A pneumatic tagging head has its strip-feed mechanism in one open side. This part closes it. Datum: needle axis y = 0, rearward positive; nose end z = 0, upward; mm.

- Head's side: y −9 to 17, z 0 to 138. Below z 16 it ends at y 13, with the lower corner cut from (6, 0) to (13, 8).
- M2.5 threads at (13.6, 38), (−5.6, 62), (−5.6, 94), (−5.6, 133), (13.4, 133).
- Four 2 mm pins stand out 2 mm at (13, 60), (13, 112), (−5.4, 46), (−5.4, 51). They must not creep out.
- A coil spring stands out 0.75 mm at y 12.9, z 74 to 92.
- Reachable with the head closed: an M3 needle screw at (0, 3.5), and two spring fingers, which at z 27 lie at y −5 to −4.2 and y 8.2 to 9.2, to be spread outward with tweezers.
- Cloth and hands pass the nose. Lint in the air. 200 a year.

The cover follows the head's side outline and is milled from 6061 in two set-ups, then anodised. It is 4 mm thick: five counterbores sink the M2.5 heads 2.5 mm, and 1.5 mm remains under each.

The pins end in blind holes 2.4 mm wide and 2.4 mm deep. That leaves about 0.5 mm in front of each pin, so it can't creep out, and the wider holes don't fight the pins for position. A pocket 0.9 mm deep gives the spring 0.15 mm of clearance.

A 3.4 mm hole lets a key reach the needle's screw. Two 4 mm holes sit over the spring fingers, so a strip can be released without opening the head. Their centres, at y −3.5 and 8.5, lie inward of the fingers' middles, which leaves 2.7 and 1.7 mm for the tweezers' tips.

Toward the nose, the outside tapers from full thickness at z 33 to 1 mm at the tip. This keeps the nose slim where cloth passes. Sharp outside edges would snag cloth and cut hands there, so they are all broken by 0.3 mm, the rims of the holes too. The tip's end keeps 0.7 mm of its 1 mm. Only the edges that lie against the head body stay sharp, so that the joint closes flush. The body's designer is asked to break that part's outside edges by 0.3 mm as well, or its corners would stand out sharp beside the cover's.

The model, in CadQuery:

```python
"""Head cover."""

import cadquery as cq
from math import radians, tan

CLEAR = {2.5: 2.9, 3: 3.4, 4: 4.5, 5: 5.5, 6: 6.6, 8: 9, 10: 11}  # ISO 273 clearance holes
COUNTERBORE = {2.5: 4.8, 3: 6.5, 4: 8, 5: 10, 6: 11}
DRILL_POINT = 140
NEEDLE_Y = 8
SLIDE_T = 25
SLIDE_Y = 85.5
HOLDER_T = 48
HOLDER_FACE = SLIDE_Y - SLIDE_T / 2 - HOLDER_T
HEAD_H = 138
HEAD_LEFT = -11
HEAD_SPLIT = -7
HEAD_FRONT = -9
HEAD_BACK = HOLDER_FACE - NEEDLE_Y
NOSE_BACK = 13
NOSE_STEP = 16
NOSE_TAPER = 33
COVER_TAPER = 3
OUTSIDE_EDGE = 0.3  # cloth and hands pass here
LOCK_Z = 3.5
RELEASE_HOLES = [(-3.5, 27), (8.5, 27)]
FEED_STEP = 3
SLIDER_SPRING, SPRING_AT = (2.5, 0.3, 14), (12.9, 78)  # outside, wire, fitted length; y and z of its lower end
SLIDER_PINS = [(13, 60), (13, 112)]
PAWL_PINS = [(-5.4, 46), (-5.4, 51)]
GUIDE_PIN_ROOM = (2.4, 2.4)
COVER_SCREWS = [(13.6, 38), (-5.6, 62), (-5.6, 94), (-5.6, 133), (13.4, 133)]
RIGHT = (1, 0, 0)
LEFT = (-1, 0, 0)


def head_side(x, points):
    return [(x, y, z) for y, z in points]


def cut_cones(body, points, r, depth, way):
    """Conical cuts that start with radius r at the points and run to a tip along way."""
    for p in points:
        body = body.cut(cq.Workplane(obj=cq.Solid.makeCone(r, 0, depth, cq.Vector(*p), cq.Vector(*way))))
    return body


def break_rims(body, points, d, way):
    """A 90 degree countersink, sunk along way, breaks the rims of holes."""
    return cut_cones(body, points, d / 2 + OUTSIDE_EDGE, d / 2 + OUTSIDE_EDGE, way)


def spring_pocket():
    """The slider's spring bears on its upper end."""
    length = SLIDER_SPRING[2] + FEED_STEP + 1
    return (
        cq.Workplane("YZ", origin=(HEAD_SPLIT, 0, 0))
        .center(SPRING_AT[0], SPRING_AT[1] + SLIDER_SPRING[2] - length / 2)
        .rect(SLIDER_SPRING[0] + 0.7, length)
        .extrude(-0.9)
        .edges("|X")
        .fillet(0.55)
    )


left_side = cq.Workplane("YZ", origin=(HEAD_LEFT, 0, 0))
split_side = cq.Workplane("YZ", origin=(HEAD_SPLIT, 0, 0))
step = cq.Vector((HEAD_LEFT + HEAD_SPLIT) / 2, NOSE_BACK, NOSE_STEP)

# The head seen from the side
cover = (
    cq.Workplane("YZ", origin=(HEAD_LEFT, 0, 0))
    .polyline([
        (HEAD_FRONT, 0),
        (NOSE_BACK - 7, 0),
        (NOSE_BACK, 8),
        (NOSE_BACK, NOSE_STEP),
        (HEAD_BACK, NOSE_STEP),
        (HEAD_BACK, HEAD_H),
        (HEAD_FRONT, HEAD_H),
    ])
    .close()
    .extrude(HEAD_SPLIT - HEAD_LEFT)
    .edges(cq.selectors.NearestToPointSelector(step.toTuple()))
    .fillet(3.1)
)
cover = (
    cover.edges("|X")
    .filter(lambda e: (e.Center() - step).Length > 3.5)
    .chamfer(OUTSIDE_EDGE)  # the outline's corners, without the rounded step
)

taper = (
    cq.Workplane("XZ")
    .polyline([(HEAD_LEFT, 0), (HEAD_LEFT + COVER_TAPER, 0), (HEAD_LEFT, NOSE_TAPER)])
    .close()
    .extrude(HEAD_BACK, both=True)
)
cover = cover.cut(taper)
cover = (
    cover.faces()
    .filter(lambda f: f.normalAt().x < -0.9)
    .edges()
    .filter(lambda e: abs(e.Center().z - NOSE_TAPER) > 1)
    .chamfer(OUTSIDE_EDGE)  # all round, but not the blunt bend where the taper starts
)

cover = cover.cut(spring_pocket())
cover = (
    cover.copyWorkplane(left_side)
    .pushPoints(COVER_SCREWS)
    .circle(COUNTERBORE[2.5] / 2)
    .cutBlind(2.5)
)
cover = cover.copyWorkplane(split_side).pushPoints(COVER_SCREWS).hole(CLEAR[2.5])

pin_d, pin_depth = GUIDE_PIN_ROOM
cover = cover.copyWorkplane(split_side).pushPoints(SLIDER_PINS + PAWL_PINS).hole(pin_d, pin_depth)
cover = cut_cones(
    cover,
    head_side(HEAD_SPLIT - pin_depth, SLIDER_PINS + PAWL_PINS),
    pin_d / 2,
    pin_d / 2 / tan(radians(DRILL_POINT / 2)),
    LEFT,
)

cover = cover.copyWorkplane(split_side).pushPoints([(0, LOCK_Z)]).hole(CLEAR[3])
cover = cover.copyWorkplane(split_side).pushPoints(RELEASE_HOLES).hole(4)  # tweezers spread both pawls here, to draw a strip out

cover = break_rims(cover, head_side(HEAD_LEFT, COVER_SCREWS), COUNTERBORE[2.5], RIGHT)
for d, points in ((CLEAR[3], [(0, LOCK_Z)]), (4, RELEASE_HOLES)):  # these lie on the taper
    cover = break_rims(
        cover,
        [(HEAD_LEFT + COVER_TAPER * (1 - z / NOSE_TAPER), y, z) for y, z in points],
        d,
        (NOSE_TAPER, 0, COVER_TAPER),
    )

result = cover
```
